- A cover for the root of a robot's forearm, where a thin rod leaves the square elbow servo. It should leave no sharp step to catch on things.
- Datum: the servo's flank, 44 x 40 mm; distances run along the rod.
- A metal flange, 35 mm across and 3 mm thick, is screwed to the flank. From it a stem carries the 12 mm rod, which is bonded on with epoxy.
- Rod and stem have a cross hole 11 mm out, with an M2.5 thread in the stem. The screw there also secures the rod, so it must remain tight.
- Rod and stem carry the hand's loads; this part carries only knocks.
- It slides on over the rod before the hand is fitted.
- Make 80 a year.

The shape follows from what it hides: 39 mm across over the flange, then a cone down to 20 mm at the tip, 22 mm out. It stands 0.2 mm off the servo, so it seats on the flange and not on the servo.

It is printed in PA12. The room between the cone and a 2 mm collar round the rod is hollow and open toward the flange, so loose powder falls out. The cone's wall is 2 to 3 mm.

A solid band 9 mm wide crosses the hollow. An M2.5 x 16 screw passes through it and the rod into the stem, and its head sits in a counterbore 12 mm from the axis, below the cone's surface. The band keeps the wall from being drawn in when the screw is tightened. But the head bears on PA12, which creeps, so the screw loses tension in time and would then work loose: its thread in the stem gets medium threadlocker. That keeps it from turning out, and it secures the rod as a cross pin, which needs no tension. The bore is 12.2 mm, free on the rod; a print can come out 0.3 mm tighter, so a 12.2 mm drill is run through it. A line 0.5 mm deep runs down each side; under it the wall is 1.6 mm at its thinnest over the hollow and 1.3 mm round the flange.

CAD program (OpenSCAD, mm):

```openscad
// Forearm socket.

$fn = 96;

SEAM = 0.15;                // a quarter of the width of the line down each side
ROD_D = 12;
// the forearm's cone
SOCKET_D = 39;
SOCKET_TIP = 20;
SOCKET_L = 22;
PLATE = 3;
STUB_D = 35;
STUB_HOLE = 11;
FAR = 400;
CLEARANCE = 2.9;            // M2.5
HEAD_ROOM = 5.2;
eps = 0.01;

bore = ROD_D / 2 + 0.1;
nest = STUB_D / 2 + 0.2;

function unit(v) = v / norm(v);

// The arc of radius r that rounds corner p between a and b, counterclockwise.
function rounded(a, p, b, r, steps = 16) =
    let (u = unit(a - p), v = unit(b - p),
         half = acos(u * v) / 2,
         centre = p + unit(u + v) * r / sin(half),
         start = p + u * r / tan(half) - centre,
         from = atan2(start[1], start[0]))
    [for (i = [0 : steps])
        let (angle = from + (180 - 2 * half) * i / steps)
        centre + r * [cos(angle), sin(angle)]];

// The outer wall's profile, from its foot to the rim of its tip.
function wall(r, foot, shoulder, tip, top) = concat(
    [[r, foot]],
    rounded([r, foot], [r, shoulder], [tip, top], 4),
    rounded([r, shoulder], [tip, top], [0, top], 2));

module shell() {
    rotate_extrude()
        polygon(concat(
            [[nest, 0.2]],
            wall(SOCKET_D / 2, 0.2, 6.5, SOCKET_TIP / 2, SOCKET_L),
            [[bore, SOCKET_L], [bore, PLATE], [nest, PLATE]]));
}

module pockets() {
    difference() {
        rotate_extrude()
            polygon([[bore + 2, PLATE - eps], [nest - 1, PLATE - eps],
                     [nest - 1, 7], [bore + 2, SOCKET_L - 3]]);
        translate([-4.5, -FAR, 0])
            cube([9, 2 * FAR, FAR]);
    }
}

// the line down each side
module seam() {
    difference() {
        translate([-FAR, -2 * SEAM, 0])
            cube([2 * FAR, 4 * SEAM, FAR]);
        rotate_extrude()
            polygon(concat(
                [[0, -eps], [SOCKET_D / 2 - 0.5, -eps]],
                wall(SOCKET_D / 2 - 0.5, 0, 6.3, SOCKET_TIP / 2 - 0.4, SOCKET_L - 0.5),
                [[0, SOCKET_L - 0.5]]));
    }
}

// Clearance hole for a screw, from the face on which its head bears.
module seat(depth, recess) {
    translate([0, 0, -eps])
        cylinder(d = CLEARANCE, h = depth + eps);
    translate([0, 0, -recess])
        cylinder(d = HEAD_ROOM, h = recess);
}

difference() {
    shell();
    pockets();
    seam();
    // The screw gets medium threadlocker in the stem's thread, as PA12 creeps under its head
    translate([0, 12, STUB_HOLE])
        rotate([90, 0, 0])
            seat(depth = 8, recess = 10);
}
```
